- Support between a spill tray's floor and the roller bed that carries a 300 kg solvent drum. One stands under the rear of each of the bed's two side rails.
- Below: a 2 mm stainless floor, flat here, resting on a frame tube 40 wide. The tube's middle is 20 mm outside the rail's upright.
- Above: the rail's foot, 3 thick and 40 wide, its underside 20 above the floor. It has a 7 mm hole 25 outside the upright.
- The spot lies in a gutter 120 wide, square to the rail. Spills must still run along it.
- Beside one of the two pads, the floor opens into a drain well 70 across. Its centre is 60.25 further out than the bolt, along the gutter, and 30 behind it.
- Load: 1,000 N downward.
- The bed is taken out for cleaning; the tray must stay liquid-tight.
- 160 a year.

A bolt through the floor would be a leak path, so the thread has to stand above it. The pad is a block of 304 flat bar that can be welded to the floor, with an M6 thread for the rail's bolt.

Its 20 mm height fills the space under the foot and leaves ample thread: an M6 x 12 bolt enters by 9 after passing the foot.

It measures 50 along the gutter and 30 across. Centred on the bolt, the 50 spans the whole 40 mm frame tube below, so the load goes into the tube and not into unsupported sheet. The 30 leaves 90 of the gutter's 120 mm open to liquid. Over the full footprint, 1,000 N is under 0.7 MPa. Sawing, drilling and tapping are all it needs.

The drain well limits the length. At 60, the pad beside it would overhang the opening by 1.2 mm at one corner, where there is no floor to weld it to. The 50 clears the opening by 3 mm.

The part in CadQuery (millimetres):

```python
"""Rear bed pad. The origin is on the bolt's axis, in the top face under the rail's foot; x runs along the gutter."""

import cadquery as cq

PACKER = 30
BED_PAD_T = (10, 20)
BED_PAD_L = 50  # spans the frame tube below, and stops short of the drain well


def bed_pad(t):
    return (
        cq.Workplane("XY")
        .workplane(offset=-t)
        .rect(BED_PAD_L, PACKER)  # lifts the rail, so that spills run under it to the well
        .circle(6 / 2)
        .extrude(t)
    )


def make_rear_bed_pad():
    return bed_pad(BED_PAD_T[1])


result = make_rear_bed_pad()
```
